This shaft carries a lift arm's outer link, which hangs under the inner one, and takes two air lines through the joint. Heights start at the underside of the outer link, a 90 mm square steel tube with 5 mm walls and a 50 mm hole through top and bottom.

- Seal for a 50 mm shaft: 119 to 127 mm.
- Two taper bearings, 40 mm bore: 129 to 148 and 187 to 206 mm, set by a KM8 nut and tab washer.
- Housing bore between them: 40.2 mm, with working air entering at 167 mm. Seal it on both sides with 36 × 2.5 O-rings.
- Cap bore: 20.1 mm, from 228 to 246 mm, for the brake signal, with a 16 × 2.5 O-ring.

Working air leaves below through a G1/2 tee. The brake signal comes up through that tee in a 6 mm tube and ends in a G1/8 gland at the top. Bending is 600 N m at the lower bearing, pressure 7 bar. 60 a year.

Two air lines share one bore: a 19 mm hole drilled from below leaves a ring-shaped passage round the 6 mm brake tube. Working air enters it through a 5 mm cross hole from a groove at 167 mm, between two O-ring grooves 9 mm above and below. Higher up the bore narrows to 8.8 mm, which is also the tapping size for the gland's G1/8 thread. The 19 mm hole is also the core of the tee's G1/2 thread, whose minor diameter may be 19.17 mm at the most: a 19.5 mm hole would be 0.3 mm too wide.

The hollow 40 mm seat at the lower bearing has 5,960 mm³, so 600 N m makes 101 MPa. S355 carries that and can be welded into the tube.

The shaft is turned and ground. Its lower part, 49.9 mm, fits both tube holes, which hold it 80 mm apart, and runs in the seal. The shoulder at 129 mm carries the lower bearing. M40 × 1.5 and a keyway take nut and washer. The 19.7 mm nose ends at 238 mm, inside the cap's bore.

CAD program (CadQuery, mm):

```python
"""Elbow spindle.

It stands on z = 0, which is 6 mm below the outer link's underside.
Constants near 2000 are heights from the floor, where that underside is at 1978.
"""

import math
import cadquery as cq

G18 = (9.73, 0.907, 8.8)
G12 = (20.96, 1.814, 19)  # the thread's core may be 19.17 at the most
CORD_GROOVE = 3.15
SLIP = 0.02  # the g6 bearing seat lies so much under size
SHOULDER_R = 0.8  # at a bearing's shoulder, inside the corner of its cone
BEARING_32008 = (40, 68, 19, 19, 14.5, 1, 6.6, 22, 13.86, 12.36, -114.3, 126.16)
KEYWAY_W = 6.35
KEYWAY_DEPTH = 3
KEYWAY_L = 16
NOSE_D = 19.7
NOSE_GROOVE_D = 16
PORT_DEPTH = 12
OUTER_SIDE = 90
OUTER_TOP = 2068
OUTER_BOTTOM = OUTER_TOP - OUTER_SIDE
ELBOW_SHOULDER = 2107
CHANNEL_Z = 2145
CHANNEL_W = 6
CHANNEL_D = 36
ELBOW_RINGS = (CHANNEL_Z - 9, CHANNEL_Z + 9)
ELBOW_SPINDLE_Z, ELBOW_SPINDLE_H, ELBOW_SPINDLE_D, ELBOW_SEAT, ELBOW_THREAD_L, ELBOW_DRILLED = OUTER_BOTTOM - 6, 225, 49.9, BEARING_32008[0] - SLIP, 16, 180
ELBOW_STEP, ELBOW_THREAD, ELBOW_THREAD_FROM = ELBOW_SHOULDER - ELBOW_SPINDLE_Z, BEARING_32008[0], ELBOW_SPINDLE_H - ELBOW_THREAD_L
ELBOW_NOSE_TOP = 244
ELBOW_NOSE_GROOVE = 239


def groove(root, width, z):
    """What a groove takes from a shaft."""
    return cq.Workplane("XY", origin=(0, 0, z - width / 2)).circle(root / 2 + 6).circle(root / 2).extrude(width)


def blind_hole(d, depth, angle=118):
    """A drilled hole with its point, up from z = 0."""
    point = d / 2 / math.tan(math.radians(angle / 2))
    return (
        cq.Workplane("XZ")
        .polyline([(0, 0), (d / 2, 0), (d / 2, depth), (0, depth + point)])
        .close()
        .revolve(360, (0, 0), (0, 1))
    )


def keyway(seat, top):
    """The slot for a tab washer's tongue, on the +x side of a spindle's thread."""
    return (
        cq.Workplane("YZ", origin=(seat / 2 - KEYWAY_DEPTH, 0, top))
        .slot2D(2 * KEYWAY_L + KEYWAY_W, KEYWAY_W, 90)
        .extrude(2 * KEYWAY_DEPTH)
    )


spindle = (
    cq.Workplane("XZ")
    .moveTo(0, 0)
    .lineTo(ELBOW_SPINDLE_D / 2 - 1, 0)
    .lineTo(ELBOW_SPINDLE_D / 2, 1)
    .lineTo(ELBOW_SPINDLE_D / 2, ELBOW_STEP - 1.5)
    .lineTo(ELBOW_SPINDLE_D / 2 - 0.6, ELBOW_STEP)
    .lineTo(ELBOW_SEAT / 2 + SHOULDER_R, ELBOW_STEP)
    .tangentArcPoint((ELBOW_SEAT / 2, ELBOW_STEP + SHOULDER_R), relative=False)
    .lineTo(ELBOW_SEAT / 2, ELBOW_THREAD_FROM - 1)
    .lineTo(ELBOW_THREAD / 2, ELBOW_THREAD_FROM)
    .lineTo(ELBOW_THREAD / 2, ELBOW_SPINDLE_H - 1)
    .lineTo(ELBOW_THREAD / 2 - 1, ELBOW_SPINDLE_H)
    .lineTo(NOSE_D / 2, ELBOW_SPINDLE_H)
    .lineTo(NOSE_D / 2, ELBOW_NOSE_TOP - 1.5)
    .lineTo(NOSE_D / 2 - 0.6, ELBOW_NOSE_TOP)
    .lineTo(0, ELBOW_NOSE_TOP)
    .close()
    .revolve(360, (0, 0), (0, 1))
)
for z, width in ((ELBOW_RINGS[0], CORD_GROOVE), (CHANNEL_Z, CHANNEL_W), (ELBOW_RINGS[1], CORD_GROOVE)):
    spindle = spindle.cut(groove(CHANNEL_D, width, z - ELBOW_SPINDLE_Z))
spindle = (
    spindle
    .cut(groove(NOSE_GROOVE_D, CORD_GROOVE, ELBOW_NOSE_GROOVE))
    .cut(cq.Workplane("XY").circle(G18[2] / 2).extrude(ELBOW_NOSE_TOP))
    .cut(blind_hole(G12[2], ELBOW_DRILLED, 140))
    .cut(cq.Workplane("XY").circle(G12[0] / 2).extrude(PORT_DEPTH))
    .cut(cq.Workplane("XY", origin=(0, 0, ELBOW_NOSE_TOP)).circle(G18[0] / 2).extrude(-PORT_DEPTH))
    .cut(cq.Workplane("YZ", origin=(0, 0, CHANNEL_Z - ELBOW_SPINDLE_Z)).circle((CHANNEL_W - 1) / 2).extrude(ELBOW_SEAT))
    .cut(keyway(ELBOW_THREAD, ELBOW_SPINDLE_H))
)

result = spindle
```
